Needed: eight shins a year for the front and middle legs of a small wall-climbing robot. Each joins a driven elbow to a free ankle. Datum: elbow axis on y, ankle axis parallel to it, 30 mm below.

- The elbow fork is 10.5 mm wide. A D-shaped hub, 6 mm across and 7 long with its flat 2.5 from the axis, drives the shin from one side. A 4.54 mm press plug, 2.5 long, enters from the other.
- Below the elbow, the thigh leaves a passage 6 mm wide and 5.5 thick.
- At the ankle, a 1 mm wire pin passes through two lugs of 7 mm diameter, 4 mm apart. The room between them has a radius of 2.25 mm.
- The foot's stops meet the shin 2 mm either side of its centreline, up to 4 mm above the pin.
- The elbow motor can stall at 180 N·mm with the shin against a stop.
- The same piece must suit legs with the motor on the left or on the right.

The worst load is a stalled elbow pressing the shin against an ankle stop, because the full 180 N·mm then passes through the narrow neck above the pin. I make that neck 4 mm deep and 3.5 mm wide, so it fits between the lugs with 0.25 mm a side. The stress is 180 / 9.3 = 19 MPa, which the printed resin bears.

The neck's flanks stay straight for 4.6 mm above the pin, so the stops meet flat faces. Above it the shin thickens to a 6.5 mm collar, steps to 5.6 mm, and runs on as a 5 mm square shank that passes the thigh with room to spare.

The elbow boss is 9 mm in diameter and 10 mm wide. The hub's seat is 7 mm deep and ends on a step, and the stub's reamed 4.5 mm seat takes the remaining 3 mm. The link is printed on its side with the hub's seat upward. Ankle and shank are symmetrical, so turning the piece half round changes a left shin into a right one.

CAD program (FreeCAD, mm):

```python
"""Lower link."""

import math

import FreeCAD as App
import Part
from FreeCAD import Vector

LOWER_L = 30  # elbow to ankle, front and middle legs
GLUE_GAP = 0.1  # on each side of what is glued into a print or a laser-cut hole
LEAD_IN = 0.3
HUB_D, HUB_FLAT, HUB_L = 6, 2.5, 7  # a hub takes all of the shaft that stands out of the housing, and its own flat drives the link
PLUG_SEAT = 4.5
BOSS_D, BOSS_W = 9, 10  # the driven end of a link
SHANK = 5
SLEEVE, SLEEVE_L, SLEEVE_AT = 6.5, 6, 4.6  # the collar above the ankle
CUFF, CUFF_L = 5.6, 4  # the step between collar and shank
EYE_D, EYE_W = 4, 3.5
PIN_HOLE = 1.3


def d_section(diameter, flat, y):
    """A circle with a flat toward -z, drawn across the y axis."""
    half = math.sqrt((diameter / 2) ** 2 - flat ** 2)
    start, end = Vector(half, y, -flat), Vector(-half, y, -flat)
    arc = Part.Arc(start, Vector(0, y, diameter / 2), end)
    return Part.Wire([arc.toShape(), Part.LineSegment(end, start).toShape()])


def lead_in(mouth, out, diameter):
    """The chamfer at the mouth of a bore; out points out of it."""
    return Part.makeCone(diameter / 2, diameter / 2 + LEAD_IN, LEAD_IN, mouth - out * LEAD_IN, out)


def hub_seat(y):
    """The D-shaped seat into which a hub is epoxied; its flat is toward -z."""
    section = d_section(HUB_D + 2 * GLUE_GAP, HUB_FLAT + GLUE_GAP, y)
    seat = Part.Face(section).extrude(Vector(0, -HUB_L, 0))
    wide = d_section(HUB_D + 2 * (GLUE_GAP + LEAD_IN), HUB_FLAT + GLUE_GAP + LEAD_IN, y)
    narrow = section.translated(Vector(0, -LEAD_IN, 0))
    return [seat, Part.makeLoft([wide, narrow], True, True)]


def stub_seat(mouth, out, depth):
    """The reamed seat of a stub's plug. The stub's shoulder stops on the face round it."""
    return [
        Part.makeCylinder(PLUG_SEAT / 2, depth, mouth, out * -1),
        lead_in(mouth, out, PLUG_SEAT),
    ]


def link_boss(link):
    """The driven end of a link, about y: the hub's seat at +y, with its flat along the link, and the stub's at -y."""
    boss = Part.makeCylinder(BOSS_D / 2, BOSS_W, Vector(0, -BOSS_W / 2, 0), Vector(0, 1, 0))
    link = link.fuse(boss).removeSplitter()
    seats = hub_seat(BOSS_W / 2) + stub_seat(Vector(0, -BOSS_W / 2, 0), Vector(0, -1, 0), BOSS_W)
    for seat in seats:
        link = link.cut(seat)
    return link.removeSplitter()


def square_bar(width, height, z):
    """An upright square bar with chamfered corners, standing on z."""
    bar = Part.makeBox(width, width, height, Vector(-width / 2, -width / 2, z))
    return bar.makeChamfer(0.5, [e for e in bar.Edges if e.BoundBox.ZLength > height / 2])


def ankle_eye(z):
    """The eye for the ankle pin, about y, with its neck up to the collar."""
    r, y = EYE_D / 2, -EYE_W / 2
    left, right = Vector(-r, y, z), Vector(r, y, z)
    top_left, top_right = Vector(-r, y, z + SLEEVE_AT), Vector(r, y, z + SLEEVE_AT)
    outline = Part.Wire([
        Part.Arc(left, Vector(0, y, z - r), right).toShape(),
        Part.LineSegment(right, top_right).toShape(),
        Part.LineSegment(top_right, top_left).toShape(),
        Part.LineSegment(top_left, left).toShape(),
    ])
    eye = Part.Face(outline).extrude(Vector(0, EYE_W, 0))
    pin = Part.makeCylinder(PIN_HOLE / 2, EYE_W + 2, Vector(0, y - 1, z), Vector(0, 1, 0))
    return eye.cut(pin)


length = LOWER_L

link = square_bar(SHANK, length - SLEEVE_AT, SLEEVE_AT - length)
link = link.multiFuse([
    square_bar(SLEEVE, SLEEVE_L, SLEEVE_AT - length),
    square_bar(CUFF, SLEEVE_L + CUFF_L, SLEEVE_AT - length),
]).removeSplitter()
link = link.fuse(ankle_eye(-length)).removeSplitter()
link = link_boss(link)

result = link
Part.show(result)
```
